Design the leg of a rolling toy robot; one shape serves both sides, 200,000 a year. Datum: hip axis and the case's collar face, outward positive. The leg pivots in a 4.6 mm bore, 5.2 mm deep, open behind. An eccentric, 12.8 mm across with 2.3 mm throw, turns about an axis 18.4 mm below the hip, from 0 to 2.6 mm, and swings the leg 7.2 degrees each way. The crank's flange, 17.5 mm across, turns on the same axis from -1.4 to 0 mm. A 4.2 mm peg of the case stands 10.8 mm from the hip toward the robot's front and 5.5 mm below it, and reaches out to 6.4 mm. On the leg's rear side runs a link, which beside the eccentric comes within 10.1 mm of the leg's middle line. A 27.3 mm wheel turns on the crank's axis from 2.6 mm outward. The ankle is 44.2 mm below the hip: a 4.8 mm foot pin, free from 1.8 to 9.1 mm, and tapering to 4.65 mm at its outer end. There a second 27.3 mm wheel starts at 7.5 mm, hollow inside to 21.2 mm diameter, with its hub at 9.3 mm. The ankle is pushed up with 15 N at 11.3 mm, or with 40 N at 4.5 mm.

The leg has to pass behind one wheel and reach into the other, so it steps outward. The thigh is mostly 2.1 mm thick and lies behind the upper wheel, whose rim ends 12.15 mm above the ankle. The step starts at 11.6 mm, and the shin below it is 3 mm thick. The ankle's ring runs out to 9.1 mm, inside the lower wheel, so the foot pin is held close to its load.

The window is 13 mm wide, for 0.2 mm of play, and 18 mm tall, for the eccentric's full travel.

The hip pin is 4.4 mm thick and split into two barbed prongs by a 1.6 mm slot. The slot stands upright, so the load bends the prongs the stiff way: 15 x 11.1 = 167 N·mm on about 3.8 mm³ is 44 MPa. The 40 N load is similar. Polycarbonate takes some 60, but this needs a test. The plate is symmetrical, so one moulding fits both sides.

CAD program (CadQuery, mm):

```python
"""Leg plate. The hip is the origin, and the ankle lies toward -Y. Z points outward and counts from the robot's middle; the case's collar face is at Z = 12.1."""

import math
import cadquery as cq

WALL = 1.2
DRAFT = 1  # degrees
FINE_DRAFT = 0.6  # on ribs, bosses and teeth
SHUT_OFF = 3.2  # on windows in which the halves of a mould shut on each other
PLAY = 0.3  # running fits, on the diameter
CLOSE_PLAY = 0.2  # those of legs, wheels and arms
FLOAT = 0.2  # end float
LEAD = 0.3  # lead-in chamfers
LAND = 2.9  # the parallel length of a peg or socket; the rest is drafted
EDGE = 0.6  # chamfer at the hip pin's tip
CATCH, BARB_WIDTH = 0.3, 1.4  # split pins
HIP_RISE = 18.4
JOURNAL_D = 4.4
ECCENTRIC_D = 12.8
ECCENTRIC = 2.3
HIP_BARB, HIP_PIN_END, HIP_SPLIT, HIP_WINDOW = 6.4, 5.3, 1.6, 1.8  # prongs 1.1 thick and 5.9 long, about 14 N/mm
WHEEL_CENTRES = 25.8
ANKLE_END = 21.2  # the leg's ring reaches into the lower wheel, over its tread, so that the weight doesn't cock the pin
LEG_LENGTH = HIP_RISE + WHEEL_CENTRES
LEG_Z, SHIN_Z, JOG = (12.3, 14.4), (14.1, 17.1), (9.4, 11.6)  # JOG: the step between them, above the ankle
NECK_Z, NECK_TOP = 11.2, 16.4  # the thigh is thicker from the step up to the crank
LEG_WIDTH, LEG_FRAME, LEG_FRAME_R, WINDOW_R = 6.6, 2.9, 6, 3
WINDOW = (ECCENTRIC_D + CLOSE_PLAY, ECCENTRIC_D + 2 * ECCENTRIC + 2 * PLAY)
ANKLE_RING_D = 7.4
ANKLE_D = 4.8


def block(at, width, height, z0, z1):
    return cq.Workplane(origin=(*at, z0)).rect(width, height).extrude(z1 - z0)


def turned(at, profile):
    """A profile of (radius, z) points, revolved about the upright axis through a point."""
    return cq.Workplane("XZ", origin=(*at, 0)).polyline(profile).close().revolve(360, (0, 0, 0), (0, 1, 0))


def boss(at, d, z0, z1, tip=0, mouth=0, land=0):
    """A round boss, d across at z0 and narrowing toward z1. tip: a chamfer at z1; mouth: a flare at z0; land: a parallel length at z0."""
    way, length = math.copysign(1, z1 - z0), abs(z1 - z0)
    end = d / 2 - (length - land) * math.tan(math.radians(FINE_DRAFT))
    root = [(d / 2 + mouth, z0), (d / 2, z0 + way * mouth)] if mouth else [(d / 2, z0)]
    if land:
        root.append((d / 2, z0 + way * land))
    top = [(end, z1 - way * tip), (end - tip, z1)] if tip else [(end, z1)]
    return turned(at, [(0, z0), *root, *top, (0, z1)])


def blade_window(start, length, width, tip, back):
    """The room of a blade of the mould. Its face at X = start forms a prong, and the other three lean to shut on steel."""
    lean = (back - tip) * math.tan(math.radians(SHUT_OFF))
    prong_lean = (back - tip) * math.tan(math.radians(FINE_DRAFT))
    side = (
        cq.Workplane("XZ")
        .polyline([(start, tip), (start + length, tip), (start + length + lean, back), (start - prong_lean, back)])
        .close()
        .extrude(2 * width, both=True)
    )
    front = (
        cq.Workplane("YZ")
        .polyline([(-width / 2, tip), (width / 2, tip), (width / 2 + lean, back), (-width / 2 - lean, back)])
        .close()
        .extrude(start + 2 * length)
    )
    return side.intersect(front)


ankle, window_at = (0, -LEG_LENGTH), (0, -HIP_RISE)
jog = [height - LEG_LENGTH for height in JOG]

thigh = (
    cq.Workplane(origin=(0, 0, LEG_Z[0]))
    .moveTo(-LEG_WIDTH / 2, jog[0])
    .lineTo(LEG_WIDTH / 2, jog[0])
    .lineTo(LEG_WIDTH / 2, 0)
    .threePointArc((0, LEG_WIDTH / 2), (-LEG_WIDTH / 2, 0))
    .close()
    .extrude(LEG_Z[1] - LEG_Z[0])
)
frame = block(window_at, WINDOW[0] + 2 * LEG_FRAME, WINDOW[1] + 2 * LEG_FRAME, *LEG_Z).edges("|Z").fillet(LEG_FRAME_R)
window = block(window_at, *WINDOW, *LEG_Z).edges("|Z").fillet(WINDOW_R)
thigh = thigh.union(frame).cut(window)

shin = block((0, (jog[1] - LEG_LENGTH) / 2), LEG_WIDTH, JOG[1], *SHIN_Z).union(
    cq.Workplane(origin=(*ankle, SHIN_Z[0])).circle(ANKLE_RING_D / 2).extrude(SHIN_Z[1] - SHIN_Z[0])
)
step = block((0, sum(jog) / 2), LEG_WIDTH, jog[1] - jog[0], LEG_Z[0], SHIN_Z[1])
neck = (
    cq.Workplane(origin=(0, (jog[0] + NECK_TOP - LEG_LENGTH) / 2, LEG_Z[0]))
    .rect(LEG_WIDTH, NECK_TOP - JOG[0])
    .extrude(NECK_Z - LEG_Z[0], taper=DRAFT)
)
leg = thigh.union(shin).union(step).union(neck)
leg = leg.union(boss(ankle, ANKLE_RING_D, SHIN_Z[1], ANKLE_END))

# The hip pin: two prongs, whose barbs catch behind a hole
hip = (0, 0)
barb_r, neck_r = (JOURNAL_D + CLOSE_PLAY) / 2 + CATCH, JOURNAL_D / 2 - 2 * CATCH
foot = HIP_BARB + barb_r - neck_r
head = turned(
    hip,
    [
        (0, foot),
        (neck_r, foot),
        (barb_r, HIP_BARB),
        (barb_r, HIP_BARB - FLOAT),
        (JOURNAL_D / 2 - LEAD - 0.1, HIP_PIN_END),
        (0, HIP_PIN_END),
    ],
)
barbs = head.intersect(block(hip, 2 * JOURNAL_D, BARB_WIDTH, HIP_PIN_END, LEG_Z[0]))
leg = leg.union(boss(hip, JOURNAL_D, LEG_Z[0], HIP_PIN_END, tip=EDGE, land=LAND)).union(barbs)

# The two windows by which blades of the mould reach the barbs from the piece's back
blade = blade_window(JOURNAL_D / 2 - CATCH, HIP_WINDOW, BARB_WIDTH, HIP_BARB, LEG_Z[1]).cut(head)
leg = leg.cut(blade).cut(blade.rotate((0, 0, 0), (0, 0, 1), 180))

split = (
    cq.Workplane(origin=(*hip, HIP_PIN_END))
    .rect(HIP_SPLIT, JOURNAL_D + WALL)
    .extrude(LEG_Z[0] - HIP_PIN_END, taper=FINE_DRAFT)
)
leg = leg.cut(split)

leg = leg.cut(boss(ankle, ANKLE_D + CLOSE_PLAY, SHIN_Z[0], ANKLE_END, mouth=LEAD))

result = leg
```
